Cleaning staff pull this rear skirt off a floor robot by hand, toward the back, to reach the rollers behind it. Measured from the floor midway between the wheels, it closes the gap from z 35 to 90, from the front skirt's end at y −196, where the half width is about 243 mm, round to y −278. Four fixed studs hang down at (±36, −240) and (±186, −227): 5.5 mm shoulders, 3.15 mm long below z 90, over 8.5 mm heads. On each side a squeegee tongue passes out to the rear between x 149 and 185, its top at z 37; it rises 25 mm and sinks 5. A caster's stem stands up through each tongue at (±165, −276), to z 45, and up to 3 mm higher as the blades wear. Wet floors, daily removal, 1,500 a year.

The studs are already there and the skirt leaves toward the rear, so the catches can be part of the moulding: four forks, open to the front, that slide onto the shoulders. Each has a throat of 5.1 mm for a 5.5 mm stud, so its prongs spread by 0.2 mm a side and then close round it. The slot runs on behind the stud to make the prongs longer and softer, and its mouth flares so that all four find their studs together.

The forks lie in the skirt's own 3 mm top flange, which fits the 3.15 mm shoulders; the heads below carry the weight. There are no loose parts to lose.

ABS suits the knocks, and its prongs set the throat's width. Each is 3.3 mm wide and 10.3 mm long from the slot's end to the throat, so 0.2 mm strains it by 1.5 × 3.3 × 0.2 / 10.3² = 0.9%, where ABS bears some 1.1% in a catch worked often. A throat of 4.7 mm would hold tighter, but it would spread the prongs by 0.4 mm a side and strain them by 1.9%, too much for daily use. The wall is about 3.1 mm at the rear and thickens to 4 mm round the corners. Two notches open downward for the squeegee's tongues, 44 mm wide at the top and up to z 75. A raised tongue reaches z 62, so the squeegee can lift with the skirt on. The notches widen toward the floor. Their height is set by pulling the skirt off while the squeegee is up: the casters' stems then reach z 70, and z 73 with worn blades, and pass 5 to 2 mm below the notches' tops. Notches up to z 68 would clear the tongues, but catch on the stems by 2 to 5 mm.

The part in FreeCAD (millimetres):

```python
"""Rear skirt. It pulls off to the rear by hand, for the squeegee and the mops."""

import math
import FreeCAD as App
import Part
from FreeCAD import Vector

FOOT_PLAN = [(0, -267), (76, -264), (158, -261), (209, -243), (236, -204), (241, -147), (241, -60), (239, 40), (232, 137), (222, 211), (192, 259), (141, 281), (71, 289), (0, 290)]
SKIRT_PLAN = [(0, -279), (79, -276), (168, -272), (217, -255), (244, -212), (251, -146), (251, -60), (249, 40), (242, 136), (231, 216), (200, 266), (148, 288), (72, 295), (0, 297)]
PLAN_HALF, PLAN_MIDDLE = (228, 278), 12
WALL = 3
SEAM = 0.8
SKIRT_Z, SKIRT_STEP, SKIRT_EDGE, SKIRT_TOP, SKIRT_SPLIT = 35, 52, 76, 90, -196
SKIRT_NOTCH = [(134, 30), (143, 75, 5), (187, 75, 5), (196, 30)]  # they pass the casters' stems with the squeegee up
SKIRT_STUDS, STUD_D, STUD_BARB = [(36, -240), (186, -227)], 5.5, 0.2  # the rear skirt snaps onto their shoulders; ABS bears that barb daily


def both(points):
    """Each point and its mirror image."""
    return [(s * p[0], *p[1:]) for p in points for s in (1, -1)]


def symmetric(half):
    """An outline from its right half."""
    return [*half, *[(-p[0], *p[1:]) for p in reversed(half) if p[0]]]


def outline(corners, z):
    """A face at height z from corners (x, y) or (x, y, radius)."""
    points, stops, edges = [Vector(c[0], c[1], z) for c in corners], [], []
    for k, p in enumerate(points):
        r = corners[k][2] if len(corners[k]) > 2 else 0
        if not r:
            stops.append((p,))
            continue
        a = (points[k - 1] - p).normalize()
        b = (points[(k + 1) % len(points)] - p).normalize()
        half = a.getAngle(b) / 2
        reach = r / math.tan(half)
        stops.append((p + a * reach, p + (a + b).normalize() * (r * (1 / math.sin(half) - 1)), p + b * reach))
    for here, after in zip(stops, stops[1:] + stops[:1]):
        if len(here) == 3:
            edges.append(Part.Arc(*here).toShape())
        if (after[0] - here[-1]).Length > 1e-6:
            edges.append(Part.LineSegment(here[-1], after[0]).toShape())
    return Part.Face(Part.Wire(edges))


def pad(corners, start, end):
    """Extrudes an outline from start to end above the floor."""
    return outline(corners, start).extrude(Vector(0, 0, end - start))


def level(plan, inset, z):
    """A closed section: the plan drawn in by inset, at height z."""
    points = [Vector(x * (1 - inset / PLAN_HALF[0]), y - (y - PLAN_MIDDLE) / PLAN_HALF[1] * inset, z) for x, y in symmetric(plan)]
    first = len(plan) - 2  # the curve starts and ends at the front, clear of the rear skirt
    poles = points[first:] + points[:first]
    curve = Part.BSplineCurve()
    curve.buildFromPolesMultsKnots(poles, [1] * (len(poles) + 1), [float(k) for k in range(len(poles) + 1)], True, 3)
    return Part.Wire([curve.toShape()])


def skirt_body(depth=0):
    rows = [(SKIRT_PLAN, depth, SKIRT_Z - depth), (SKIRT_PLAN, 0.4 + depth, SKIRT_STEP - depth / 4), (SKIRT_PLAN, 1.2 + depth, SKIRT_STEP + 1.5 - depth / 4),
            (SKIRT_PLAN, 1.8 + depth, SKIRT_EDGE - depth / 3), (FOOT_PLAN, depth / 2 - 1, SKIRT_TOP - depth)]
    return Part.makeLoft([level(*row) for row in rows], True, True)


def prism(plan, inset, start, end):
    return Part.Face(level(plan, inset, start)).extrude(Vector(0, 0, end - start))


r, throat = STUD_D / 2 + 0.1, STUD_D / 2 - STUD_BARB
hole = Part.makeCylinder(r, SKIRT_TOP + 2 - SKIRT_EDGE, Vector(0, 0, SKIRT_EDGE))
hole.rotate(Vector(0, 0, 0), Vector(0, 0, 1), 90)  # its seam line falls in the open throat
forks = []
for at, root in zip(both(SKIRT_STUDS), (19, 19, 15.5, 15.5)):  # a fork for each stud
    fork = pad(symmetric([(r + 3, -root), (r + 3, 6, 1)]), SKIRT_EDGE, SKIRT_TOP + 2)
    fork = fork.cut(pad(symmetric([(throat, -9, 2), (throat, 3), (r + 1.2, 6.5)]), SKIRT_EDGE, SKIRT_TOP + 2))
    fork = fork.cut(hole)
    fork.translate(Vector(at[0], at[1], 0))
    forks.append(fork)

# the opening, less the forks
opening = prism(FOOT_PLAN, 9, SKIRT_TOP - WALL - 1, SKIRT_TOP + 1)
for fork in forks:
    opening = opening.cut(fork)

region = Part.makeBox(560, SKIRT_SPLIT - SEAM / 2 + 320, 200, Vector(-280, -320, 0))
rear = skirt_body().cut(skirt_body(WALL)).cut(opening).common(region)
for s in (1, -1):
    notch = pad([(s * p[0], *p[1:]) for p in SKIRT_NOTCH], 240, 300)
    notch.rotate(Vector(0, 0, 0), Vector(1, 0, 0), 90)
    rear = rear.cut(notch)

result = rear
Part.show(result)
```
